Face of a small robot's camera head, seen and touched by students. 400 a year, indoor use.

Datum: the lens axis, and the plane where this shell meets the rear one. In that plane the common rim is 27 mm wide at the top (19.5 above the axis), 36 at 11 above, 35 at 9 below and 31 at the bottom, 24 below.

A camera board lies with its front on the datum plane and is held by this shell and the rear one. Four 2.2 mm tapping screws come from behind at ±9.5 mm both ways and reach 6.7 mm forward of the plane. The lens barrel is 11 mm across and ends 14.5 mm forward. Its holder is 13 mm square and 4 deep. A 3 mm lamp sits 13.5 above the axis and reaches 15.5 forward. Expect pushes of 10 N on the face. Nothing limits the outside.

As a visible shell that gets handled, it should have a clean skin and tough, thin walls: moulded ABS, 1.6 mm. I shape it so that a two-plate mould opens along the lens axis without slides. The walls narrow from rim to face, and the screw bosses have 0.6° of draft.

The face lies 11.5 mm forward of the joint, and a ring 15.5 mm across stands 3 mm proud of it, level with the end of the lens, so a push lands on the ring as well as on the barrel. The lens hole widens inward from about 11.5 mm, which suits both the barrel and the core pin.

Four bosses, 4 mm across at the joint, carry the camera board on their ends and take the screws in tapered pilots 9.9 mm deep. A raised band over crown and temples, a brow and a chin give the face its form. The gate is at the rim under the chin.

The model, in CadQuery:

```python
"""Head front."""

import cadquery as cq

TAPPER = 2.2
TAPPER_PILOT = 1.7
HEAD_WALL = 1.6
HEAD_FACE = -11.5
HEAD_RIM = [(13.5, 19.5), (18, 11), (17.5, -9), (15.5, -24)]  # half outlines: x, z
HEAD_FRONT = [(13, 19.2), (17.5, 11), (14.5, -9), (15, -23.5)]
HOOD_Y, HOOD = -6, [(13.8, 20.1), (18.6, 11.1), (18.4, 2)]  # a raised band over the crown and down both temples
HOOD_FRONT = [(13.7, 20), (18.5, 11), (18.2, 2.2)]
CREST = 0.7  # the band rises to a ridge in the middle of the crown
BROW = [(0, 9.5, 4, 18, 3), (17.5, 11.5, 1.2, 18, 0.5)]  # at x: lower edge and how far out, upper edge and how far out
CHIN = [(0, -22, 4, -11, 4), (17.5, -18, 1, -12, 1)]
LENS_D, LENS_RING_D, LENS_RING_H, LAMP_D, LAMP_Z = 11, 15.5, 3, 3, 13.5
CAMERA_HOLES = 19


def both_sides(half):
    """An outline from its half at +x, listed from the top down."""
    return [(-x, y) for x, y in half] + half[::-1]


def faceted(sections):
    """A body with straight sides through polygons, each a list of x, y, z."""
    wires = [cq.Wire.makePolygon([cq.Vector(*p) for p in points], close=True) for points in sections]
    return cq.Workplane(obj=cq.Solid.makeLoft(wires, True))


def head_loft(*rows, wall=0):
    """A faceted body through half outlines, each given with its y; with wall, the room inside it."""
    sections = []
    for y, half in rows:
        top, *sides, bottom = half
        inner = [(top[0] - wall * 0.7, top[1] - wall), *[(x - wall, z) for x, z in sides], (bottom[0] - wall, bottom[1] + wall)]
        sections.append([(x, y, z) for x, z in both_sides(inner)])
    return faceted(sections)


def visor(rows, lower, upper, wall):
    """The brow or the chin: a ridge down the middle, and bevels that run out at lower and upper."""
    face = HEAD_FACE + wall
    ridge = faceted([
        [(x, face, (lower or z0 - 0.5) + wall), (x, face - out0, z0 + wall), (x, face - out1, z1 - wall), (x, face, upper - wall)]
        for x, z0, out0, z1, out1 in [(-rows[1][0], *rows[1][1:]), *rows]
    ])
    slim = [(x - 0.4, z) for x, z in HEAD_FRONT]
    return ridge.intersect(head_loft((face, HEAD_FRONT), (face - 4.5, slim), wall=wall))


def crest(wall=0):
    """The ridge on the hood; with wall, the room under it."""
    sections = []
    for y, (x, z) in ((HOOD_Y + wall, HOOD_FRONT[0]), (0, HOOD[0])):
        half, eaves = x - 2 * wall - CREST, z - 1.5 * wall
        sections.append([(-half, y, eaves), (0, y, eaves - CREST), (half, y, eaves), (0, y, eaves + CREST)])
    return faceted(sections)


def face_body(wall=0):
    """The front of the head with its hood, brow and chin; with wall, the room behind it."""
    face = HEAD_FACE + wall
    body = (
        head_loft((face, HEAD_FRONT), (0, HEAD_RIM), wall=wall)
        .union(visor(BROW, None, HEAD_FRONT[0][1], wall))
        .union(visor(CHIN, HEAD_FRONT[-1][1], HEAD_FRONT[-2][1], wall))
    )
    if not wall:
        lens_ring = cq.Solid.makeCone(LENS_RING_D / 2, LENS_RING_D / 2 - 0.5, LENS_RING_H, cq.Vector(0, face, 0), cq.Vector(0, -1, 0))
        body = body.union(head_loft((HOOD_Y, HOOD_FRONT), (0, HOOD))).union(crest()).union(lens_ring)
    return body


room = face_body(HEAD_WALL)
room = (
    room.edges()
    .filter(lambda e: HEAD_FACE / 2 < e.Center().y < -1 and abs(e.Center().z) > HEAD_RIM[1][1] + HEAD_WALL)
    .fillet(HEAD_WALL / 2)
)

posts = (
    cq.Workplane("XZ")
    .rarray(CAMERA_HOLES, CAMERA_HOLES, 2, 2)
    .circle(TAPPER - 0.2)
    .extrude(3 - HEAD_FACE, taper=-0.6)
)
lens = cq.Solid.makeCone(LENS_D / 2 + 0.4, LENS_D / 2 + 0.2, 8, cq.Vector(0, HEAD_FACE - 4.5 + 8, 0), cq.Vector(0, -1, 0))
lamp = cq.Workplane("XZ", origin=(0, HEAD_FACE - 4.5, LAMP_Z)).circle(LAMP_D / 2 + 0.2).extrude(-6)

shell = (
    face_body()
    .cut(room)
    .cut(crest(HEAD_WALL))
    .union(posts)
    .intersect(face_body())
    .cut(lens)
    .cut(lamp)
)
for x in (-CAMERA_HOLES / 2, CAMERA_HOLES / 2):
    for z in (-CAMERA_HOLES / 2, CAMERA_HOLES / 2):
        shell = shell.cut(
            cq.Workplane(
                obj=cq.Solid.makeCone(
                    TAPPER_PILOT / 2 - 0.1,
                    TAPPER_PILOT / 2 + 0.07,
                    -HEAD_FACE - HEAD_WALL,
                    cq.Vector(x, HEAD_FACE + HEAD_WALL, z),
                    cq.Vector(0, 1, 0),
                )
            )
        )

result = shell
```
